Wearers set the length of a goggle strap with one small fitting behind the head, and it must stay where it is put. The strap is elastic cotton webbing, 25 mm wide and 1 mm thick. One end of it is sewn round your part. The running strap also threads through, over that sewn end, so two thicknesses lie side by side in each opening. Pulling the strap tight should press the layers together and grip. Moving the fitting by hand, with the strap slack, should be easy.

Normal tension is 5 to 10 N, with a 50 N snatch at worst. It lies against a soft helmet, so it wants to be flat and free of sharp edges, and it gets sweat and rain. 30,000 a year.

Three parallel bars give what is asked: the sewn end goes round the middle one, and the running strap passes over it and under the outer two, so tension squeezes the layers together.

It is a flat plate of 1.5 mm brass, blanked and pierced, then tumbled to take the edges off and nickel-plated against sweat. The two slots are 26 mm long for 25 mm webbing. They are 3.6 mm wide, which leaves 1.6 mm beside two thicknesses, enough to slide the strap when it is slack.

The bars are 2.4 mm wide. If the middle one took the whole snatch, spread over its 26 mm, it would see 50 x 26/8 = 163 N·mm, or 180 MPa bent across its thickness. Half-hard brass stands that.

Overall it is 30.8 x 14.4 mm, with 3 mm corners that don't catch on the helmet.

The model, in OpenSCAD:

```openscad
// Adjuster.

$fn = 96;

WEB_SLOT = 26;
BAR = 2.4;
BUCKLE_T = 1.5;
ADJUSTER_SLOT = 3.6;

FRAME_W = 2 * (1.5 * BAR + ADJUSTER_SLOT);
FRAME_H = WEB_SLOT + 2 * BAR;
ADJUSTER_SLOTS = [for (side = [-1, 1]) side * (BAR + ADJUSTER_SLOT) / 2];

module rounded_rect(w, h, r) {
    offset(r = r)
        square([w - 2 * r, h - 2 * r], center = true);
}

module plate() {
    linear_extrude(height = BUCKLE_T, center = true)
        rounded_rect(FRAME_W, FRAME_H, 3);
}

module slots() {
    for (x = ADJUSTER_SLOTS)
        translate([x, 0, 0])
            linear_extrude(height = 2 * BUCKLE_T, center = true)
                rounded_rect(ADJUSTER_SLOT, WEB_SLOT, 0.6);
}

difference() {
    plate();
    slots();
}
```
